Inside a plug, this part takes 16 A from a pin to a flexible copper core of 1 to 2.5 mm². Three go in each plug: 900,000 a year.

Datum: the pin's shoulder, distances running back. The pin has a 3.6 mm tail to be riveted over 1.2 mm of metal. Its axis lies 5.4 mm above the face on which a clamp spring rests, and 1.15 mm to the right of that face's centreline, seen from behind. The spring is 10 mm wide. Its clamping leg stands at 24.9 to 25.7 mm and has an eye 4.1 mm wide, which must pass over the part's end and pull the core up against its underside. The core comes from behind, stripped 11 mm, with its insulation ending at 28.7 mm; it must not run on towards the pin. An insulator supports the end at 27.6 mm. The pin pushes with 50 N.

Brass C260 strip conducts, bends and rivets well. A progressive die makes the part from strip of its own width, 10 mm, and tin keeps the contact with the copper sound.

The part is an L, 1.2 mm thick. Its foot stands up to take the pin's tail, and the bar runs back 27.4 mm. The last 4.2 mm narrows to 3.8 mm to pass the spring's eye.

Five serrations, 0.18 mm deep, are coined in the underside where the eye clamps, so that the strands are bitten as well as pressed. There the section carries 3.8 A/mm², the highest in the part. A tab lanced from the bar stops the core 17 mm back.

The push acts 6 mm from the bar's middle, 300 N·mm at most. Beside the tab's opening 6.2 mm of width is left, and the stress is 200 MPa. The strip must be cold rolled, not annealed.

The part in build123d (millimetres):

```python
"""Current bar. The pin's shoulder is at x = -6.5, and back is toward -x; the spring rests on y = 0, and +y is up."""

from build123d import *

BOSS_END = -6.5
RIVET_Y = 5.4
RIVET_Z = 1.15
FOOT_TOP = 9
RIVET_D = 3.6
SPRING_W = 10
BAR_T, TIP_W, TIP_START, TIP_END = 1.2, 3.8, -29.7, -33.9
CORE_STOP_X, CORE_STOP_L = -23, 4  # for cores stripped 11
SERRATION_X, SERRATIONS, SERRATION_PITCH, SERRATION_W, SERRATION_DEPTH = -31, 5, 0.5, 2.1, 0.18
BELOW = Plane((0, 0, 0), x_dir=(1, 0, 0), z_dir=(0, 1, 0))  # plan view with the radius toward -z


def outline(*corners):
    """A polygon; a third number rounds that corner."""
    with BuildSketch() as sketch:
        Polygon(*[corner[:2] for corner in corners], align=None)
        for x, y, *radius in corners:
            if radius:
                fillet(sketch.vertices().sort_by_distance((x, y, 0))[0], *radius)
    return sketch.sketch


def turned(*corners):
    """The outline (x, radius) revolved about X."""
    with BuildPart() as part:
        with BuildSketch(BELOW):
            add(outline(*corners))
        revolve(axis=Axis.X)
    return part.part


def rod(x0, x1, r):
    return turned((x0, 0), (x0, r), (x1, r), (x1, 0))


def mirrored(half):
    return half + [(x, -y, *radius) for x, y, *radius in reversed(half)]


def prism(plane, depth, *corners, both=True):
    with BuildPart() as part:
        with BuildSketch(plane):
            add(outline(*corners))
        extrude(amount=depth, dir=plane.z_dir, both=both)
    return part.part


back = BOSS_END - BAR_T
half = [(0, SPRING_W / 2), (TIP_START, SPRING_W / 2), (TIP_START, TIP_W / 2, 0.3), (TIP_END, TIP_W / 2)]
with BuildPart() as bar:
    add(prism(Plane.XY, SPRING_W / 2, (TIP_END, 0), (back, 0, BAR_T), (back, FOOT_TOP), (BOSS_END, FOOT_TOP),
              (BOSS_END, -BAR_T, 2 * BAR_T), (TIP_END, -BAR_T)))
    add(prism(Plane.XZ, FOOT_TOP, *mirrored(half)), mode=Mode.INTERSECT)
    with Locations((0, RIVET_Y, RIVET_Z)):
        add(rod(back, BOSS_END, RIVET_D / 2), mode=Mode.SUBTRACT)
    # A lanced tab stops the core
    with Locations((CORE_STOP_X, -BAR_T / 2)):
        Box(CORE_STOP_L, BAR_T, TIP_W, align=(Align.MIN, Align.CENTER, Align.CENTER), mode=Mode.SUBTRACT)
        Box(BAR_T, CORE_STOP_L, TIP_W, align=(Align.CENTER, Align.MAX, Align.CENTER))
        Cylinder(BAR_T / 2, TIP_W)
    # Coined serrations bite the strands opposite the spring's edge
    with Locations((SERRATION_X, -BAR_T)), GridLocations(SERRATION_PITCH, 0, SERRATIONS, 1):
        add(prism(Plane.XY, SERRATION_W / 2, (-SERRATION_DEPTH, 0), (0, SERRATION_DEPTH), (SERRATION_DEPTH, 0)),
            mode=Mode.SUBTRACT)

result = bar.part
```
